Inside the pedestal of a barbecue trolley, a full 20 kg gas cylinder must not lean or rattle when the trolley is rolled or parked on a 10° slope. A strap closes round its right side; this part backs it on the left.

All sizes are from the cylinder's axis:

- cylinder 310 mm in diameter, the largest that is used;
- two posts, front and rear, with flat steel lips facing the cylinder at 204 mm, which reach from 23 to 43 mm left of the axis;
- one 4.2 mm tapping screw in each lip, 32 mm left of the axis, 400 mm above the ground;
- a curved outer panel to the left, its inside 175 mm away at the nearest;
- outdoor air, and metal rubbing on the cylinder's paint at each change;
- 4,000 a year.

On the slope the cylinder leans with 200 N × sin 10° = 35 N. A strip in tension carries that easily, so the hoop is one band of DC01 steel, 30 × 1.5 mm, laser cut, rolled, folded and powder coated.

Its inner radius is 155 mm, centred on the cylinder's axis, so the largest cylinder beds along the whole arc. The outside then lies at 156.5 mm, 18 mm clear of the panel. From the arc, straight legs run at a tangent to the posts and fold into short feet that lie flat on the lips.

Each leg pulls with 35 / (2 × cos 54°) = 30 N. About the screw, 14 mm from the fold, that bends the foot with 24 N × 14 mm. Across the 25 mm left beside the hole the stress is 36 MPa, well under DC01's yield, which may be as low as 140 MPa. The strap's tension adds to the 30 N in each leg: drawn to 50 N, it makes 80 N, which bends the foot with 65 N × 14 mm and stresses it to 97 MPa. The foot reaches 140 MPa with 86 N in the strap. A hand can draw a strap to some 200 N and not feel where to stop, so the foot as drawn is too weak: it would bend off the lip and leave the cylinder loose. The strip must be 2.5 mm thick. With 200 N in the strap each leg then pulls with 230 N, which bends the foot with 186 N × 14 mm and stresses it to 100 MPa; the outside moves to 157.5 mm, still 17 mm clear of the panel. With the 1.5 mm strip, the strap is to be drawn snug and no harder. The 5 mm holes give the screws 0.4 mm of play all round, for posts that are out of line sideways or in height; the strip springs to suit the distance between them.

CAD program (CadQuery, mm):

```python
"""Cylinder hoop, about the cylinder's axis. Left is -X, and z = 0 is at the screws, 400 mm above the ground."""

from math import acos, atan2, cos, hypot, pi, sin
import cadquery as cq

CLEAR4 = 4.5
FOOT_Y = 225
POST_D = 42
LIP_X, LIP_Y = 32, FOOT_Y - POST_D / 2  # the screws in the posts' lips
CYLINDER_D = 310  # the largest gas cylinder: 9 kg of gas, 20 kg when full, up to 520 high, with its valve inside the collar
STRIP_T = 1.5

width = 30

r, x = CYLINDER_D / 2 + STRIP_T, 46
lean = atan2(LIP_Y, x) - acos(r / hypot(x, LIP_Y))  # where the straight run meets the roll, from -X

# centre of the bend between the lip and the straight run
bend = 2 * STRIP_T
bend_y = LIP_Y - bend
bend_x = (bend_y * sin(lean) - (r - bend)) / cos(lean)


def filled(inset):
    """The hoop's outline, moved in by inset and filled up to the ends of the lips."""
    roll, corner, lip = r - inset, bend - inset, LIP_Y - inset
    middle = (lean + pi / 2) / 2
    mx, my = bend_x - corner * cos(middle), bend_y + corner * sin(middle)
    ex, ey = bend_x - corner * cos(lean), bend_y + corner * sin(lean)
    tx, ty = -roll * cos(lean), roll * sin(lean)
    return (
        cq.Workplane("XY")
        .moveTo(-22, lip)
        .lineTo(bend_x, lip)
        .threePointArc((mx, my), (ex, ey))
        .lineTo(tx, ty)
        .threePointArc((-roll, 0), (tx, -ty))
        .lineTo(ex, -ey)
        .threePointArc((mx, -my), (bend_x, -lip))
        .lineTo(-22, -lip)
        .close()
        .extrude(width / 2, both=True)
    )


screw_holes = (
    cq.Workplane("XZ")
    .center(-LIP_X, 0)
    .circle((CLEAR4 + 0.5) / 2)
    .extrude(FOOT_Y, both=True)
)

result = filled(0).cut(filled(STRIP_T)).cut(screw_holes)
```
